An action camera without a tripod thread is held on a drone gimbal by a strap. This part sits on the camera's front and keeps the strap from covering the lens. Positions count from the lens axis.

- Camera front: 41 mm high. The lens barrel is 23 mm across and stands out from the front.
- Strap: hook-and-loop tape, 20 mm wide and 1 mm thick. It comes from above and below, turns round an edge of this part and is fastened back on itself. It is threaded by hand.
- A metal bracket stands 25.5 mm to one side of the lens axis.
- Load: up to 9 N of strap pull at each end in a hard landing.
- The barrel's diameter changes with new camera models, often at short notice.
- Dry outdoor use.
- 15,000 a year.

A moulded ring would need a new tool for each lens barrel. Routing from 2 mm phenolic laminate needs only a new cutting path, and the sheet is stiff and light.

The opening is 24 mm, half a millimetre clear of the barrel all round. The ring is 38 mm long, shorter than the camera's 41 mm front. It is 30 mm wide, which leaves 3 mm beside the opening and 10.5 mm to the bracket.

A slot 22.5 × 2.5 mm at each end takes the 20 mm strap. The bar outside it is 2.75 mm deep. With 9 N spread over 22.5 mm it bends with about 25 N mm, or 10 MPa, which the laminate carries easily. Between slot and opening 1.75 mm remains. The outer corners are rounded to 1.5 mm.

The model, in build123d:

```python
"""Lens ring."""

from build123d import *

RING_T, RING_HOLE = 2, 24  # round a 23 mm lens barrel
RING_W, RING_BODY, RING_TAB_W, RING_L, RING_R = 30, 28, 26, 38, 1.5
RING_SLOT_L, RING_SLOT_W, RING_SLOT_Y = 22.5, 2.5, 15

with BuildPart() as ring:
    with BuildSketch() as outline:
        side = [(RING_TAB_W / 2, -RING_L / 2), (RING_TAB_W / 2, -RING_BODY / 2 - 1.5), (RING_W / 2, -RING_BODY / 2 + 0.5)]
        side += [(x, -y) for x, y in side[::-1]]
        Polygon(*side, *[(-x, y) for x, y in side[::-1]], align=None)
        fillet(outline.vertices(), RING_R)
        Circle(RING_HOLE / 2, mode=Mode.SUBTRACT)
        with Locations((0, -RING_SLOT_Y), (0, RING_SLOT_Y)):
            SlotOverall(RING_SLOT_L, RING_SLOT_W, mode=Mode.SUBTRACT)
    extrude(amount=RING_T / 2, both=True)

result = ring.part
```
